Two thin shell halves form the round body of a mobile robot and meet in an upright seam at the front. One part must tie both lower front edges to the frame. Heights are from the floor, radii from the robot's axis, angles from the seam.
- Frame: a flat ring, top face at height 83 mm, outer radius 306 mm, with an M5 thread at radius 296 mm, 20 degrees to each side.
- Shells: 3 mm ABS, inner radius 322.7 mm at height 83 and 324.1 mm at height 95. Each half has 5 mm holes for M4 screws at 6 and 15 degrees, height 95 mm.
- A laser scanner looks out through a slot whose lower edge is at height 107 mm; nothing may rise into it. Its round head hangs behind the seam down to height 93 mm; below the slot it is up to 63 mm across, with its middle at radius 282 mm.
- The halves are fitted later, from outside, and may come off again.
- Formed shells vary by some tenths of a millimetre. Ten a year.

Only 24 mm of height lie between the ring and the scanner's slot, so the part is a low curved band, 22 mm high, that ends 2 mm under the slot. It spans 24 degrees to each side of the seam and backs both shell edges, which keeps them flush.

The outer face follows the shells with 0.15 mm to spare. That curved face, the bosses and the feet in one piece suit printing in PA12; ten a year would never repay a mould.

The band is 6 mm thick, which leaves at least 4 mm to the scanner's head. Behind each shell hole a 14 mm boss reaches 12 mm inward and takes a brass M4 insert, since the shells must come off again and threads cut in nylon would wear. The 5 mm shell holes let each half shift a little on its M4 screws.

Two feet, 30 mm wide and 8 mm thick, reach inward to the ring's M5 threads. Their 5.5 mm holes are open from above, so the lug is screwed down before the shells close.

The model, in build123d:

```python
"""Nose lug. Stands on the foot ring behind the seam, under the scanner's slot; both halves are screwed to it from outside.
z = 0 is the floor. Angles count from the robot's back, so the seam is at 180 degrees."""

import functools
import math
from build123d import *

WALL = 3  # the shells' mean thickness
BOND = 0.15  # play between lug and shells; no glue goes there
BARREL_R, WAIST_Z, BARREL_BOTTOM, BARREL_TOP = 341, 330, 83, 599
BARREL_UPPER_ARC, BARREL_LOWER_ARC = 900, 2000
NOSE_LUG_HALF, NOSE_LUG_TOP, NOSE_FOOT_ANGLE, NOSE_SCREWS = 24, 105, 160, ((165, 95), (174, 95))  # half the span, top, angle of the feet, and angle and height of each half's screws
STRAP_T = 6
TAB_H = 30
TAB_FOOT_H = 8
LOWER_TAB_R = 296
BOSS_D = 14  # round a brass insert
CLEAR = {3: 3.4, 4: 4.5, 5: 5.5, 6: 6.6}
INSERT_L = {4: 8, 5: 10}


def sin(degrees):
    return math.sin(math.radians(degrees))


def cos(degrees):
    return math.cos(math.radians(degrees))


def polar(radius, angle):
    return (radius * cos(angle), radius * sin(angle))


def on_arc(centre, radius, z):
    """Radius from the robot's axis, and slope of the normal, where an arc of a profile passes the height z."""
    slope = math.degrees(math.asin((z - centre[1]) / radius))
    return centre[0] + radius * cos(slope), slope


def barrel_at(z, out=0):
    arc = BARREL_UPPER_ARC if z > WAIST_Z else BARREL_LOWER_ARC
    return on_arc((BARREL_R - arc, WAIST_Z), arc + out, z)


def spot(surface, angle, z):
    """A place on a shell's outside: z points out of it, x runs round it, y up it."""
    radius, slope = surface(z)
    return Rot(0, 0, angle) * Pos(radius, 0, z) * Rot(0, -slope, 0) * Location(Plane.YZ)


@functools.cache
def barrel_body(out=0, bottom=BARREL_BOTTOM, top=BARREL_TOP):
    """The solid barrel, grown by out."""
    low, lower, waist, upper, high = [(barrel_at(z, out)[0], z) for z in (bottom, (bottom + WAIST_Z) / 2, WAIST_Z, (top + WAIST_Z) / 2, top)]
    with BuildPart() as barrel:
        with BuildSketch(Plane.XZ):
            with BuildLine():
                ThreePointArc(low, lower, waist)
                ThreePointArc(waist, upper, high)
                Polyline(high, (0, top), (0, bottom), low)
            make_face()
        revolve(axis=Axis.Z)
    return barrel.part


def bore(place, diameter, depth=2 * WALL, above=WALL):
    """What a drill takes out when it enters at that place."""
    return Solid.make_cylinder(diameter / 2, depth + above, Plane(place * Pos(0, 0, -depth)))


def nose_spots(side):
    return [spot(barrel_at, side * angle, z) for angle, z in NOSE_SCREWS]


def barrel_room(depth=0):
    """The room inside the barrel, less the play and that depth."""
    return barrel_body(-WALL - BOND - depth, BARREL_BOTTOM - 5, BARREL_TOP + 5)


def lifted(places, z, turn=Pos()):
    return [place * Pos(0, 0, z) * turn for place in places]


seats = lifted(nose_spots(-1) + nose_spots(1), -WALL - BOND)
feet = [Rot(0, 0, side * NOSE_FOOT_ANGLE) * Pos(LOWER_TAB_R, 0, BARREL_BOTTOM) for side in (1, -1)]
with BuildPart() as lug:
    with BuildSketch(Plane.XY.offset(BARREL_BOTTOM)):
        Polygon((0, 0), *[polar(2 * BARREL_R, 180 + way * NOSE_LUG_HALF) for way in (-1, 1)], align=None)
    extrude(amount=NOSE_LUG_TOP - BARREL_BOTTOM, dir=(0, 0, 1))
    add(barrel_room(STRAP_T), mode=Mode.SUBTRACT)
    with Locations([foot * Pos(-8, 0) for foot in feet]):
        Box(2 * TAB_H, TAB_H, TAB_FOOT_H, align=(Align.MIN, Align.CENTER, Align.MIN))
    add([bore(seat, BOSS_D, INSERT_L[4] + 4) for seat in seats])
    add(barrel_room(), mode=Mode.INTERSECT)
    add([bore(seat, 5, INSERT_L[4] + 2) for seat in seats], mode=Mode.SUBTRACT)
    add([bore(foot, CLEAR[5], 1, TAB_FOOT_H + 1) for foot in feet], mode=Mode.SUBTRACT)

result = lug.part
```
